- Seals the filler lid of a drone's spray tank, and is the spring that keeps the lid's latch engaged.
- It lies on a flat flange, 130 × 202 mm with 34 mm corners.
- A lip stands up inside it: 104 × 176 mm, corners 24 mm, 7.5 mm high. The gasket must stay on this lip when the lid is open.
- The lid's rim is 128 × 200 mm outside and 2.6 mm wide. Shut, it stops 4.1 mm above the flange.
- To open, the lid is pressed down slightly further by hand.
- Splashes of pesticide and fertiliser; opened many times a day.
- 300 a year, plus spares.

The lid has to be pushed down by hand to free its latch, so the seal must be soft and springy. Closed-cell sponge does that and takes up no liquid.

With 4.1 mm left under the rim, a 6 mm sheet is squeezed by 1.9 mm, about a third. That seals over small unevenness in the mouldings and still leaves travel for the extra push.

An opening only 0.2 mm smaller than the lip stretches the gasket by less than 0.2%, which is lost in the tolerance of cut sponge: it may lie loose and come away with the lid. So the whole ring is cut about 3% smaller, with an opening of 101 × 171 mm and 23 mm corners, and an outline of 125 × 195 mm and 32 mm corners. Stretched on, it grips the lip without glue, and its outer edge comes out at 128 × 200 mm, the same as the lid's rim, which presses on it. A worn one is changed by hand.

Flat sheet needs no mould: the ring is cut by laser, about 12 mm wide all round.

The part in build123d (millimetres):

```python
"""Lid gasket."""

from functools import cache
from build123d import *

LID_SIZE = (130, 202)
LID_R = 34
ADD = Mode.ADD
CUT = Mode.SUBTRACT


def sketch(outline, plane=Plane.XY):
    """A face from corners (u, v) or (u, v, radius)."""
    area = sum(a[0] * b[1] - b[0] * a[1] for a, b in zip(outline, [*outline[1:], outline[0]]))
    with BuildSketch() as face:
        Polygon(*[p[:2] for p in outline[::1 if area > 0 else -1]], align=None)
        for u, v, *radius in outline:
            if radius and radius[0]:
                fillet(face.vertices().sort_by_distance((u, v, 0))[0], radius[0])
    return plane * face.sketch


def oblong(width, length, radius=0, centre=(0, 0)):
    return [(centre[0] + i * width / 2, centre[1] + j * length / 2, radius) for i, j in ((-1, -1), (1, -1), (1, 1), (-1, 1))]


def prism(outline, start, end, plane=Plane.XY, taper=0, mode=ADD):
    """Extrudes corners or a sketch from start to end; a taper narrows it toward the end."""
    face = sketch(outline) if isinstance(outline, list) else outline
    face = plane.offset(start) * face
    if taper and end < start:
        return add(mirror(extrude(face, start - end, taper=taper, mode=Mode.PRIVATE), plane.offset(start), mode=Mode.PRIVATE), mode=mode)
    return extrude(face, abs(end - start), dir=plane.z_dir * (1 if end > start else -1), taper=taper, mode=mode)


GASKET_T = 6
LIP = (104, 176)


@cache
def make_lid_gasket():
    """As cut, about 3% small: stretched round the lip, it comes out at the size of the lid's rim."""
    with BuildPart() as gasket:
        prism(oblong(LID_SIZE[0] - 5, LID_SIZE[1] - 7, LID_R - 2), 0, GASKET_T)
        prism(oblong(LIP[0] - 3, LIP[1] - 5, 23), 0, GASKET_T, mode=CUT)
    return gasket.part


result = make_lid_gasket()
```
